Close off the ends of a gantry's cross beam. The beam is an aluminium section, 160 mm wide and 80 mm high, with open slots and four M6 threads in each end, on 120 x 40 mm about its centre.

The cover has a second job. Guide blocks run on rails on top of the beam; each block spans from 4.6 to 30 mm above the beam's top. A grease elbow stands 8 mm out of each block's outer end, from 21 mm above the beam's top upward. While the fitter has the end stops off, the cover must keep a block from being pushed off its rail by hand.

The carriage's deck passes over the beam's end 30 mm above its top, so stay clear of it. Beyond the beam's end there are 15 mm up to the saddle's wall. Below, the beam sits on its supports, and the cover must not touch them. We need 100 a year, and people see this face.

One flat plate can do both jobs if it stands up past the beam's top. It rises 20 mm above it: that overlaps the blocks by 15 mm, passes 1 mm under the grease elbows and leaves 10 mm under the passing deck. A rise of 24 mm would overlap the blocks by 19 mm, but it would also reach 3 mm up into the path of the elbows, so a block pushed to the end would land on its elbow and could bend it.

The outline is 159 x 99.5 mm. It stays 0.5 mm inside the beam's sides and underside, so it can't catch on the supports or show an uneven edge. At 8 mm thick it uses about half of the 15 mm beyond the beam's end.

Four 6.6 mm holes match the beam's threads, with recesses 11 mm wide and 4 mm deep. An M6 button head is 3.3 mm high and lies below the face.

The load is a push by hand, so 6061 is ample. Milling cuts outline, holes and recesses, and black anodising finishes the visible face.

The model, in FreeCAD:

```python
"""End cover."""

import FreeCAD as App
import Part
from FreeCAD import Vector

CLEAR = {4: 4.5, 5: 5.5, 6: 6.6, 8: 9, 14: 16}
CBORE = {5: 10, 6: 11, 8: 15}
SINK = {5: 5.5, 6: 7, 8: 9}
BRIDGE_W = 160
BRIDGE_H = 80
BRIDGE_PORTS = (120, 40)
COVER_T, COVER_H = 8, 100  # stops the guide blocks, and passes 1 under their grease elbows
UP = Vector(0, 0, 1)
SIDES = (-1, 1)


def corners(a, b=None):
    """The four corners of a centred rectangle or square."""
    return [(i * a / 2, j * (b or a) / 2) for i in SIDES for j in SIDES]


def drill(shape, points, way, d, depth):
    """Holes into the face that looks that way."""
    return shape.cut([Part.makeCylinder(d / 2, depth, p, -way) for p in points])


def counterbore(shape, points, way, d, depth, sink=None):
    """Clearance holes, each with a recess for the screw's head."""
    shape = drill(shape, points, way, CLEAR[d], depth)
    return drill(shape, points, way, CBORE[d], sink or SINK[d])


cover = Part.makeBox(BRIDGE_W - 1, COVER_H - 0.5, COVER_T, Vector(0.5 - BRIDGE_W / 2, 0.5 - BRIDGE_H / 2, 0))
cover = cover.makeFillet(3, [e for e in cover.Edges if e.BoundBox.ZLength > COVER_T / 2])
cover = counterbore(cover, [Vector(x, y, COVER_T) for x, y in corners(*BRIDGE_PORTS)], UP, 6, COVER_T, COVER_T / 2)

result = cover
Part.show(result)
```
